- The elbow of a robot arm sticks out furthest when the arm folds, and meets people and furniture first. This part softens its edge.
- It fits the end of a painted aluminium barrel. Measured along the barrel's axis from the elbow's middle plane: 110 mm diameter up to 76 mm, then a cone, rounded where it starts, to 72 mm diameter at 100 mm, where a white dome with an edge of 74 mm diameter begins and stays visible. On one side the arm's neck runs slantwise into the barrel: 73 mm along, it stands up to 14 mm outside the 110 mm diameter, and it fades out on the cone.
- An M4 seam screw with a 7 mm head lies in a well that runs square to the axis, 86 mm along it and 40 mm to one side. It must stay reachable.
- On one of the arm's two elbow links a brake release port lies underneath, so the part must come off for service.
- Indoor use, skin contact, knocks at walking pace.
- 4,000 a year.

A soft skin that must follow a cast shape closely, 4,000 times a year, is a moulding job. I choose TPU, which takes knocks and bends enough to be peeled off and put back.

The bumper is a closed ring over the cone, from 73 to 100.5 mm along the axis, so it also wraps the start of the cone and ends at the dome. Its inside is the elbow's own surface, moulded on a core of that shape. It is 2.2 mm thick at the wide rim and grows to 3.3 mm at a crease 89 mm along. At the narrow rim it thins to 1.5 mm, as the dome's edge stands 1 mm out of the cone there.

A 7.5 mm hole, pierced in a jig across the part, lets the seam screw's head and its key pass. The ring is stuck to the shell with removable double-sided tape, not screwed, so no hard screw head lies where a person may be hit. The elbow narrows toward the dome, so only the tape holds the ring: for service it is peeled off, and it goes back on fresh tape.

CAD program (FreeCAD, mm):

```python
"""Elbow bumper. y runs along the barrel's axis, which lies at x = 82.5, z = 0; y = 0 is the elbow's middle plane."""

import math
import FreeCAD as App
import Part
from FreeCAD import Vector

SHOULDER_HEIGHT = 333
UPPER_ARM = 316
ELBOW_OFFSET = 82.5
BARREL_R = 55
BASE_HEIGHT = 140
SHOULDER_STEM = SHOULDER_HEIGHT - BASE_HEIGHT  # from the shoulder axis to the seam of axis 1 or 3
ELBOW_STEM = UPPER_ARM - SHOULDER_STEM
ELBOW_FLAT = 100  # where the elbow's cone ends and its white crown begins
ELBOW_ROWS = ((0, 0, -ELBOW_STEM - 2, 0, 0), (1, 1, -102, -4, 9), (4, 4, -80, -10, 20), (16, 10, -62, -16, 32), (32, 18, -44, -23, 38), (50, 26, -28, -31, 38),
              (66, 36, -15, -42, 30), (74, 53, -8, -57, 19), (79, 76, -4, -74, 9), (81, ELBOW_FLAT, -1, -90, 0))
SCREW_R = 48.9
BUMPER_T, BUMPER_START, BUMPER_HOLE = 2.2, 73, 7.5
BUMPER_CREASE = 89, 3.3  # where the elbow's bumper breaks into a steeper cone, and its thickness there

X = Vector(1, 0, 0)
Y = Vector(0, 1, 0)
Z = Vector(0, 0, 1)


def joined(a, b, size):
    """Distance to two bodies with a fillet of about this size between them."""
    return min(a, b) - size * max(1 - abs(a - b) / size, 0) ** 3 / 6


def trimmed(a, b, size):
    """Distance to what two bodies share, with its edge rounded."""
    return -joined(-a, -b, size)


def rod(p, start, end, start_r, end_r):
    """Distance to a round-ended rod."""
    way = [b - a for a, b in zip(start, end)]
    t = min(max(sum((c - a) * w for c, a, w in zip(p, start, way)) / sum(w * w for w in way), 0), 1)
    return math.dist(p, [a + t * w for a, w in zip(start, way)]) - start_r - (end_r - start_r) * t * t * (3 - 2 * t)


def slope(u, v, first, second):
    """Distance to the line through two points; the body lies on its left."""
    du, dv = second[0] - first[0], second[1] - first[1]
    return ((u - first[0]) * dv - (v - first[1]) * du) / math.hypot(du, dv)


def elbow_skin(x, y, z):
    """Links 3 and 4: a ball-ended stem, a slanting neck and the offset barrel."""
    p, r = (x, y, z), math.hypot(x - ELBOW_OFFSET, z)
    stem = rod(p, (0, 0, -300), (0, 0, -70), BARREL_R, BARREL_R)
    neck = rod(p, (3, 0, -69), (86, 58, -9), 49, 43)
    barrel = trimmed(r - BARREL_R - min(y - 2, 0) ** 3 / 700, slope(r, y, (BARREL_R, 76), (36, ELBOW_FLAT)), 10)
    barrel = trimmed(barrel, -y - 20, 26)
    return joined(joined(stem, neck, 18), barrel, 14)


def skin_point(skin, plane, turn, level):
    """Where a ray from the plane's origin meets the skin; a level below 0 gives the inside of a wall."""
    angle = math.tau * turn
    ray = list(zip(plane.Base, plane.Rotation.multVec(Vector(math.cos(angle), math.sin(angle), 0))))
    reach = 0
    for _ in range(60):
        point = [start + reach * way for start, way in ray]
        left = level - skin(*point)
        if abs(left) < 1e-3:
            break
        reach += left
    return point


def spline(points, start, end):
    """A cubic spline that passes the points at parameters 0, 1, 2 and so on, with the given derivatives at its ends."""
    last = len(points) - 1
    poles = [points[0], points[0] + start / 3, *points[1:-1], points[-1] - end / 3, points[-1]]
    for _ in range(60):  # settles the inner poles
        for i in range(1, last):
            before = 1.5 if i == 1 else 1.0
            after = 1.5 if i == last - 1 else 1.0
            poles[i + 1] = (points[i] * 6 - poles[i] * before - poles[i + 2] * after) / (6 - before - after)
    curve = Part.BSplineCurve()
    curve.buildFromPolesMultsKnots(poles, [4] + [1] * (last - 1) + [4], [float(k) for k in range(last + 1)], False, 3)
    return curve.toShape()


def outline(skin, plane, level=0, count=48):
    """The skin's section in a plane whose origin lies inside it, through evenly spaced points."""
    rough = [skin_point(skin, plane, k / count / 2, level) for k in range(2 * count + 1)]
    run = [0]
    for a, b in zip(rough, rough[1:]):
        run.append(run[-1] + math.dist(a, b))
    points = []
    for k in range(count):
        s = run[-1] * k / count
        i = sum(r <= s for r in run) - 1
        turn = (i + (s - run[i]) / (run[i + 1] - run[i])) / count / 2
        points.append(Vector(*skin_point(skin, plane, turn, level)))
    points = 2 * points
    third = count // 3
    ways = {k: ((points[k + 1] - points[k - 1]) * 8 - points[k + 2] + points[k - 2]) / 12 for k in range(0, count + 1, third)}
    edges = []
    for k in range(0, count, third):  # three arcs that meet at a trace of an angle, so that a loft pairs their ends
        start = ways[k] * 0.98 + (points[k + 1] - points[k]) * 0.02
        edges.append(spline(points[k : k + third + 1], start, ways[k + third]))
    return Part.Wire(edges)


def loft(wires):
    return Part.makeLoft(wires, True, False, False, 8)


def lofted(skin, rows, steps=5):
    """A solid lofted through sections of the skin. Rows: x, y, z of a section's middle, and its tilt about x, then y."""
    ends = [[2 * a - b for a, b in zip(rows[i], rows[k])] for i, k in ((0, 1), (-1, -2))]
    rows, sections = [ends[0], *rows, ends[1]], []
    for k in range((len(rows) - 3) * steps + 1):
        i = min(k // steps, len(rows) - 4)
        t = k / steps - i
        weights = ((1 - t) ** 3, 3 * t**3 - 6 * t * t + 4, -3 * t**3 + 3 * t * t + 3 * t + 1, t**3)
        x, y, z, tilt, lean = [sum(w * row[c] for w, row in zip(weights, rows[i:])) / 6 for c in range(len(rows[0]))]
        turn = App.Rotation(X, tilt) * App.Rotation(Y, lean) * App.Rotation(Z, 171)
        sections.append(outline(skin, App.Placement(Vector(x, y, z), turn)))
    return loft(sections)


ELBOW_SCREWS = [(55, SCREW_R), (104, 12), (86, -40)]


def elbow_crown(edge_r, edge_y):
    """The conical foot of the crown."""
    return Part.makeCone(edge_r + 1.2, edge_r, 7, Vector(ELBOW_OFFSET, edge_y - 7, 0), Y)


def elbow_pad():
    skirt = [[start + k * (end - start) / 3 for start, end in zip((BUMPER_START, BUMPER_T), BUMPER_CREASE)] for k in range(4)]
    facing = App.Rotation(Z, X, Y, "ZXY")  # section planes across the barrel, with their x along z
    rims = [outline(elbow_skin, App.Placement(Vector(80, y, -2), facing), thickness) for y, thickness in (*skirt, (ELBOW_FLAT + 0.5, BUMPER_T))]
    return loft(rims[:-1]).fuse(loft(rims[-2:]))


outer = lofted(elbow_skin, ELBOW_ROWS).fuse(elbow_crown(36.8, ELBOW_FLAT + 1))
bumper = elbow_pad().cut(outer)

# over the wells of a seam screw
screw_y, screw_z = ELBOW_SCREWS[-1]
hole = Part.makeCylinder(BUMPER_HOLE / 2, 2 * BARREL_R, Vector(ELBOW_OFFSET - BARREL_R, screw_y, screw_z), X)
bumper = bumper.cut(hole)

result = bumper
Part.show(result)
```
